The last axis of a robot turns the tool. This part joins its motor to its reducer and hangs both under the wrist body. Datum: the joint with that body, and the tool axis.

- The body is 88 x 80 mm, its corners rounded to 14 mm, with M4 threads at ±35, ±31 and places for 4 mm dowels at x ±39.
- The motor stands on the joint plane, shaft down: pilot Ø30, four M3 on 46 mm. A hub of Ø18 on its shaft reaches down into the reducer.
- The reducer's flange, Ø76 x 7, seats 21 mm below the joint, with eight M3 on 69 mm. Its sealed spigot, Ø48, rises 7 mm from there.
- A 6 mm zeroing pin comes up from below at x 41.5, to 23 mm below the joint.
- Peaks: 33 N m about the axis; of tilt, 98 N m about x from the forearm's roll and 29 N m about y from the wrist's bending.
- The cheeks beside the body are 86 mm apart.
- Spatter; 300 a year.

Motor and reducer share one shaft line, so their two pilots must be concentric. In a plain block only 28 mm thick that is simple milling, and a pattern would save little metal. I choose 6061-T6, cut to the wrist body's outline of 88 x 80 mm.

From below come the 48 mm spigot bore, with a lead-in for its O-ring, and a 76.4 mm recess for the flange, which ends flush. From above come the 30 mm motor pilot and its threads.

The recess would leave a rim of only 1.8 mm at the two long sides. I cut 26 mm wide windows there, so the remaining rim is at least 4 mm thick. A 6 mm slot through the rim on +x takes the zeroing pin. Four screws pass through the corners, and two pressed dowels fix the angle. At 98 N m about x each screw sees about 98/(2 x 0.062) = 790 N, and 29 N m about y adds 29/(2 x 0.070) = 207 N at the worst corner. That makes 1.0 kN, against a preload of about 4 kN in an M4 screw of class 8.8.

The part in CadQuery (millimetres):

```python
"""J6 housing. The tool axis is z, with the tool below; the joint with the wrist body lies at z = -54."""

import math
import cadquery as cq

LEAD = 0.5  # lead-in chamfer
RING_LEAD, RING_LEAD_ANGLE = 1, 30  # lead-in where an O-ring passes: its mouth is 1 mm wider than the ring
DOWEL_PRESS = 0.02


def circle_of(pcd, count, start=0):
    """Places on a bolt circle: so many at even steps."""
    angles = [math.radians(start + k * 360 / count) for k in range(count)]
    return [(pcd / 2 * math.cos(t), pcd / 2 * math.sin(t)) for t in angles]


def both(size):
    return -size, size


def turned(*profile):
    """A solid turned about z from a profile of (radius, level)."""
    return cq.Workplane("XZ").polyline(profile).close().revolve(360, (0, 0, 0), (0, 1, 0))


def blind_hole(d, depth, core, deep, up=False, point=140):
    """A tapped or reamed hole from z = 0. core, deep: diameter and full depth of the drilled hole."""
    s = 1 if up else -1
    tip = deep + core / 2 / math.tan(math.radians(point / 2))
    return turned((0, 0), (d / 2, 0), (d / 2, s * depth), (core / 2, s * depth), (core / 2, s * deep), (0, s * tip))


WRIST_PILOT, WRIST_PCD, WRIST_SHAFT_HOLE = 30, 46, 24  # 100 W, J5 and J6
MOTOR_PILOT = 3

NOTCH = 6
NOTCH_DEPTH = 5
J6_ZERO = 41.5

WAVE_FLANGE = 76
WAVE_SPOTS = circle_of(69, 8, 22.5)
BODY_X = 44
BODY_Y = 40
BODY_CORNER = 14
BODY_LOW = -54
J6_LOW = -82
J6_FLANGE = -75
J6_SPIGOT = 48
BODY_SPOTS = [(x, y) for x in both(35) for y in both(31)]
BODY_DOWELS = [(x, 0) for x in both(39)]

housing = (
    cq.Workplane("XY", origin=(0, 0, J6_LOW))
    .rect(2 * BODY_X, 2 * BODY_Y)
    .extrude(BODY_LOW - J6_LOW)
    .edges("|Z")
    .fillet(BODY_CORNER)
)

# Stepped seat from below
flange_r, spigot_r = (WAVE_FLANGE + 0.4) / 2, J6_SPIGOT / 2
ring_lead_height = RING_LEAD / math.tan(math.radians(RING_LEAD_ANGLE))
housing = housing.cut(turned(
    (0, J6_LOW),
    (flange_r, J6_LOW),
    (flange_r, J6_FLANGE),
    (spigot_r + RING_LEAD, J6_FLANGE),
    (spigot_r, J6_FLANGE + ring_lead_height),
    (spigot_r, J6_FLANGE + 8),
    (0, J6_FLANGE + 8),
))

# Windows through both sides, and the slot for the zeroing pin
low_face = cq.Workplane("XY", origin=(0, 0, J6_LOW))
windows = low_face.rect(2 * 13, 2 * (BODY_Y + 10)).extrude(J6_FLANGE - J6_LOW)
notch_run = 2 * NOTCH + 2
notch = (
    low_face.center(J6_ZERO - NOTCH + notch_run / 2, 0)
    .slot2D(notch_run + NOTCH, NOTCH)
    .extrude(NOTCH_DEPTH)
)
housing = housing.cut(windows).cut(notch)

# M3 threads for the case
case_thread = blind_hole(3, 7, 2.5, 8.5, up=True)
for x, y in WAVE_SPOTS:
    housing = housing.cut(case_thread.translate((x, y, J6_FLANGE)))

# M4 clearance holes
housing = housing.cut(low_face.pushPoints(BODY_SPOTS).circle(4.5 / 2).extrude(BODY_LOW - J6_LOW))

# Pilot bore, shaft hole and four threads for the motor
pilot_r, shaft_r = WRIST_PILOT / 2, WRIST_SHAFT_HOLE / 2
pilot_floor = BODY_LOW - (MOTOR_PILOT + 0.1)
housing = housing.cut(turned(
    (0, BODY_LOW),
    (pilot_r + LEAD, BODY_LOW),
    (pilot_r, BODY_LOW - LEAD),
    (pilot_r, pilot_floor),
    (shaft_r, pilot_floor),
    (shaft_r, J6_FLANGE + 7),
    (0, J6_FLANGE + 7),
))
motor_thread = blind_hole(3, 7, 2.5, 8.5)
for x, y in circle_of(WRIST_PCD, 4, 45):
    housing = housing.cut(motor_thread.translate((x, y, BODY_LOW)))

# Reamed dowel holes
dowel_hole = blind_hole(4 - DOWEL_PRESS, 5, 3.8, 6.5)
for x, y in BODY_DOWELS:
    housing = housing.cut(dowel_hole.translate((x, y, BODY_LOW)))

result = housing
```
